Background: a drone rotor has two blades that fold by hand and swing straight when it spins. This part joins them to the motor. Datum: the motor's flat top face, on the axis.

- Motor: an 11.96 mm spigot stands 5 mm up; four M5 screws on a 16 mm radius, at 45° to the line of the blades.
- Blade roots: 42 mm across, 16 mm thick, bore 16 mm, turning at 45 mm either side of the axis. A 1 mm washer with a 17 mm bore lies on each side of the root, and a spring 1.35 mm high above.
- A tie plate closes the stack. It has recesses 15.9 mm across and 2 mm deep on the blade axes, and is held by M8 bolts.
- Each blade pulls outward with 6.5 kN. Peak torque is 30 N m.
- 1,200 a year, outdoors.

Pressed-in pivots could work loose under 6.5 kN, so I mill plate and posts from one piece of 7075-T6.

The plate is 8 mm thick: a bar 132 × 42 with round ends as wide as the blade roots, and a 48 mm disc in the middle for the screws. Its 12 mm bore centres on the spigot.

Each post is 15.85 mm across, which leaves 0.15 mm for the blade to turn. It is 21.35 mm tall: washers, root and spring take 19.35, and the last 2 mm enter the tie plate. The plate therefore clamps on metal and not on the blade.

If a post had to stand alone, 6.5 kN at 9 mm would give 58 N m. With its M8 thread the post has 366 mm³, so 160 MPa, well below yield. The 0.5 mm fillet at its foot fits inside the washer's larger bore.

The model, in FreeCAD:

```python
"""Propeller hub."""

import FreeCAD as App
import Part
from FreeCAD import Vector
from math import cos, radians, sin, sqrt

PILOT_D = 12
PROP_SCREW_R = 16
PROP_SCREWS = [(PROP_SCREW_R * cos(radians(a)), PROP_SCREW_R * sin(radians(a))) for a in (45, 135, 225, 315)]
BLADE_PIVOT = 45
PROP_HUB_T = 8
ROOT_R = 21
ROOT_T = 16
ROOT_BORE = 16
BLADE_WASHER_T = 1
BRIDGE_SEAT = 2
POST_D, POST_EDGE = ROOT_BORE - 0.15, 0.5
DISC_FITTED = 1.35
CLEAR = {3: 3.4, 4: 4.5, 5: 5.5, 6: 6.6, 8: 9}
HUB_R = 24
WAIST_R = 12


def bore(places, d, depth):
    """Through or flat-bottomed holes, down the -z of each place."""
    return [Part.makeCylinder(d / 2, depth, p, Vector(0, 0, -1)) for p in places]


def on(points, z):
    return [Vector(x, y, z) for x, y in points]


def flip(p):
    return Vector(-p.x, p.y, p.z)


POST_H = 2 * BLADE_WASHER_T + ROOT_T + DISC_FITTED + BRIDGE_SEAT
POSTS = [(-BLADE_PIVOT, 0), (BLADE_PIVOT, 0)]

# waist fillet, tangent to the straight side and to the middle disc
centre = Vector(sqrt((HUB_R + WAIST_R) ** 2 - (ROOT_R + WAIST_R) ** 2), ROOT_R + WAIST_R, 0)
side = Vector(centre.x, ROOT_R, 0)
rim = centre * (HUB_R / (HUB_R + WAIST_R))
middle = centre + ((side - centre) + (rim - centre)).normalize() * WAIST_R

# one end and the upper side; the rest is the same turned half round
half = [
    Part.Arc(Vector(BLADE_PIVOT, -ROOT_R, 0), Vector(BLADE_PIVOT + ROOT_R, 0, 0), Vector(BLADE_PIVOT, ROOT_R, 0)).toShape(),
    Part.LineSegment(Vector(BLADE_PIVOT, ROOT_R, 0), side).toShape(),
    Part.Arc(side, middle, rim).toShape(),
    Part.Arc(rim, Vector(0, HUB_R, 0), flip(rim)).toShape(),
    Part.Arc(flip(rim), flip(middle), flip(side)).toShape(),
    Part.LineSegment(flip(side), Vector(-BLADE_PIVOT, ROOT_R, 0)).toShape(),
]
plan = Part.Wire(half + [e.rotated(Vector(0, 0, 0), Vector(0, 0, 1), 180) for e in half])

hub = Part.Face(plan).extrude(Vector(0, 0, PROP_HUB_T))
hub = hub.multiFuse([Part.makeCylinder(POST_D / 2, POST_H, p) for p in on(POSTS, PROP_HUB_T)]).removeSplitter()
feet = [
    e for e in hub.Edges
    if isinstance(e.Curve, Part.Circle)
    and e.Curve.Radius < ROOT_BORE / 2
    and abs(e.CenterOfMass.z - PROP_HUB_T) < 1e-4
]
hub = hub.makeFillet(POST_EDGE, feet)
tops = [e for e in hub.Edges if abs(e.CenterOfMass.z - PROP_HUB_T - POST_H) < 1e-4]
hub = hub.makeChamfer(POST_EDGE, tops)

holes = bore(on(POSTS, PROP_HUB_T + POST_H), 8, PROP_HUB_T + POST_H)
holes += bore([Vector(0, 0, PROP_HUB_T)], PILOT_D, PROP_HUB_T)
holes += bore(on(PROP_SCREWS, PROP_HUB_T), CLEAR[5], PROP_HUB_T)
for hole in holes:
    hub = hub.cut(hole)

result = hub
Part.show(result)
```
